A drone that flies and dives in any attitude needs a holder for its battery. One is wanted this year.

The pack is 76 x 34 x 27 mm and weighs 155 g. It lies along x, over a circuit board 1.6 mm thick whose top centre is the datum. Power components sit on the board beneath the pack, so keep at least 5 mm free above it. Four M3 x 8 button-head screws at (±31, ±13) go down through holder and board and need 4.4 mm of thread below the board. Their heads are 5.7 mm across. The pack's plug stands on the board beside it, from y = -22 outward. A hook-and-loop strap, 12 x 1.2 mm, goes round the pack at x = 0.

Board, holder and pack enter the hull together through a round opening of 89 mm. A hard landing pushes the pack with about 7 N in any direction. The space is dry.

The pack must be stopped sideways by the holder and held down by the strap, so I make a tub on four legs. For one piece, printing in ASA is the cheapest way to this shape, and 7 N asks little of it.

The tub is 77.4 x 35.4 mm inside, which leaves 0.7 mm round the pack. Its walls are 1.6 mm thick and rise 8 mm above the floor. With rounded corners it reaches a radius of 43.5 mm and passes the 44.5 mm radius of the opening.

The legs are 6.6 mm high and keep the floor off the components. Each screw head sinks through a 6.2 mm counterbore to a seat 2 mm above the board. That leaves 8 - 2 - 1.6 = 4.4 mm of thread, and the heads stay clear of the pack.

Two slots of 14 x 1.8 mm pass the strap under the floor. The walls widen round them, so that 1.6 mm remains outside each slot. It is printed standing on its legs, with support under the floor.

The model, in CadQuery:

```python
"""Battery tray. A tub on four legs, which stand on z = 0. It stops the battery on all sides, and the strap passes through two slots and closes on top."""

import cadquery as cq

M3_CLEAR = 3.4
RIM_Z = -11.5
LID_T = 3.5
LID_Z = RIM_Z - LID_T
LID_BOSS_H = 7.4
TRAY_SCREWS = [(u, v) for u in (-31, 31) for v in (-13, 13)]
BOARD_T = 1.6
POWER_Z = LID_Z + LID_BOSS_H
TRAY_Z, TRAY_LEG_H, TRAY_LEG_D, TRAY_SEAT, TRAY_WALL, TRAY_RIM, TRAY_CORNER = POWER_Z + BOARD_T, 6.6, 8.6, 2, 1.6, 8, 2
BATTERY_L = 76
BATTERY_W = 34
BATTERY_PLAY = 0.7
BATTERY_Z = TRAY_Z + TRAY_LEG_H + TRAY_WALL
STRAP_SLOT = (14, 1.8)
HEAD_ROOM_D = 6.2


def rounded_block(length, width, height, radius, z):
    return (
        cq.Workplane("XY", origin=(0, 0, z))
        .rect(length, width)
        .extrude(height)
        .edges("|Z")
        .fillet(radius)
    )


length, width, floor = BATTERY_L + 2 * BATTERY_PLAY, BATTERY_W + 2 * BATTERY_PLAY, BATTERY_Z - TRAY_Z
tray = (
    rounded_block(length + 2 * TRAY_WALL, width + 2 * TRAY_WALL, TRAY_WALL + TRAY_RIM, TRAY_CORNER + TRAY_WALL, TRAY_LEG_H)
    .union(
        rounded_block(
            STRAP_SLOT[0] + 2 * TRAY_WALL,
            BATTERY_W + 2 * (STRAP_SLOT[1] + TRAY_WALL),
            TRAY_WALL + TRAY_RIM,
            1,
            TRAY_LEG_H,
        )
    )
    .cut(rounded_block(length, width, TRAY_RIM, TRAY_CORNER, floor))
)
tray = tray.newObject(tray.faces(">Z").val().innerWires()).edges().chamfer(0.6)

strap_slots = (
    cq.Workplane("XY")
    .rarray(1, BATTERY_W + STRAP_SLOT[1], 1, 2)
    .rect(*STRAP_SLOT)
    .extrude(floor + TRAY_RIM)
)
legs = cq.Workplane("XY").pushPoints(TRAY_SCREWS).circle(TRAY_LEG_D / 2).extrude(TRAY_LEG_H)

result = (
    tray.cut(strap_slots)
    .union(legs)
    .copyWorkplane(cq.Workplane("XY", origin=(0, 0, floor)))
    .pushPoints(TRAY_SCREWS)
    .cboreHole(M3_CLEAR, HEAD_ROOM_D, floor - TRAY_SEAT, floor)
)
```
